Design the tube that carries a small bike's fork in its headset and takes the handlebar's stem inside. Heights are from its lower end.

Two 25 mm steel fork legs join it from the sides, on centrelines that meet its axis at 28 mm; the joints reach up to 34 mm. The lower bearing race has a standard 26.4 mm bore, is 6.2 mm high and must rest at 39 mm. The frame's head tube spans 48 to 128 mm, with 27.2 mm holes in its cups. Above it, a race with a 1 inch x 24 tpi thread is screwed on from 131 to 141 mm, then comes a 1.5 mm washer with an inward tab 2.6 mm wide at the rear, then a locknut whose lip closes at 152 mm. The washer must not turn. The stem is 22 mm and is wedged in place, anywhere down to 20 mm.

A kerb hit bends the tube with 87 N·m at the lower race. Margin 1.5, outdoor use, 30,000 a year.

Everything here sits on one axis, so the piece is turned from 30 x 4 mm S235 tube, which also welds to the legs. The bore is 22.225 mm throughout, a close sliding fit for the stem.

The foot is 28 mm across. Above it a 30 mm shoulder gives the race a ledge at 39 mm, with a 0.4 mm fillet in the corner. The race's seat is 26.45 mm, for 0.05 mm of interference. Above it the tube narrows to 25.4 mm: 87 N·m over 666 mm³ is 131 MPa, a margin of 1.8.

It is threaded over the top 22 mm and ends at 149 mm, under the locknut's lip. A keyway at the rear, 3 mm wide and 14 mm long, holds the washer's tab. It is 1.1 mm deep, because the thread alone cuts about 0.65 mm and the tab must reach below that. This leaves only 0.5 mm of wall there, the piece's thinnest spot. A 5.5 mm cross hole goes through the foot. The fits are masked when the fork is painted.

The model, in FreeCAD:

```python
"""Steerer."""

import FreeCAD as App
import Part
from FreeCAD import Vector
from math import sqrt

STEERER_FOOT_D = 28
STEERER_FOOT_L = 39
STEERER_L = 149
STEERER_D = 25.4
STEERER_BORE = 22.225  # 7/8 inch, for the quill
CROWN_SEAT_D, CROWN_SEAT_L = 26.4, 7  # ISO crown race seat
SHOULDER_D, SHOULDER_H, SHOULDER_R = 30, 1.5, 0.4  # the crown race stands on it
KEYWAY_W, KEYWAY_DEPTH, KEYWAY_L = 3, 1.1, 14
FOOT_HOLE_D, FOOT_HOLE_Z = 5.5, 9
PRESS = 0.05

seat_r, seat_top, under = (CROWN_SEAT_D + PRESS) / 2, STEERER_FOOT_L + CROWN_SEAT_L, STEERER_FOOT_L - SHOULDER_H

foot = Part.makePolygon([
    Vector(STEERER_BORE / 2, 0, 0),
    Vector(STEERER_FOOT_D / 2, 0, 0),
    Vector(STEERER_FOOT_D / 2, 0, under - 1),
    Vector(SHOULDER_D / 2, 0, under),
    Vector(SHOULDER_D / 2, 0, STEERER_FOOT_L),
    Vector(seat_r + SHOULDER_R, 0, STEERER_FOOT_L),
])
mid = SHOULDER_R * (1 - sqrt(0.5))
shoulder_arc = Part.Arc(
    Vector(seat_r + SHOULDER_R, 0, STEERER_FOOT_L),
    Vector(seat_r + mid, 0, STEERER_FOOT_L + mid),
    Vector(seat_r, 0, STEERER_FOOT_L + SHOULDER_R),
).toShape()
tube = Part.makePolygon([
    Vector(seat_r, 0, STEERER_FOOT_L + SHOULDER_R),
    Vector(seat_r, 0, seat_top),
    Vector(STEERER_D / 2, 0, seat_top + 2),
    Vector(STEERER_D / 2, 0, STEERER_L - 0.7),
    Vector(STEERER_D / 2 - 0.7, 0, STEERER_L),
    Vector(STEERER_BORE / 2, 0, STEERER_L),
    Vector(STEERER_BORE / 2, 0, 0),
])
profile = Part.Wire(foot.Edges + [shoulder_arc] + tube.Edges)
steerer = Part.Face(profile).revolve(Vector(0, 0, 0), Vector(0, 0, 1), 360)

keyway_y = STEERER_D / 2 - KEYWAY_DEPTH
keyway_end = STEERER_L - KEYWAY_L + KEYWAY_W / 2
keyway = Part.makeBox(KEYWAY_W, 2, KEYWAY_L, Vector(-KEYWAY_W / 2, keyway_y, keyway_end))
keyway = keyway.fuse(
    Part.makeCylinder(KEYWAY_W / 2, 2, Vector(0, keyway_y, keyway_end), Vector(0, 1, 0))
).removeSplitter()

foot_hole = Part.makeCylinder(
    FOOT_HOLE_D / 2, 2 * STEERER_FOOT_D, Vector(0, -STEERER_FOOT_D, FOOT_HOLE_Z), Vector(0, 1, 0)
)

result = steerer.cut(keyway).cut(foot_hole).removeSplitter()
Part.show(result)
```
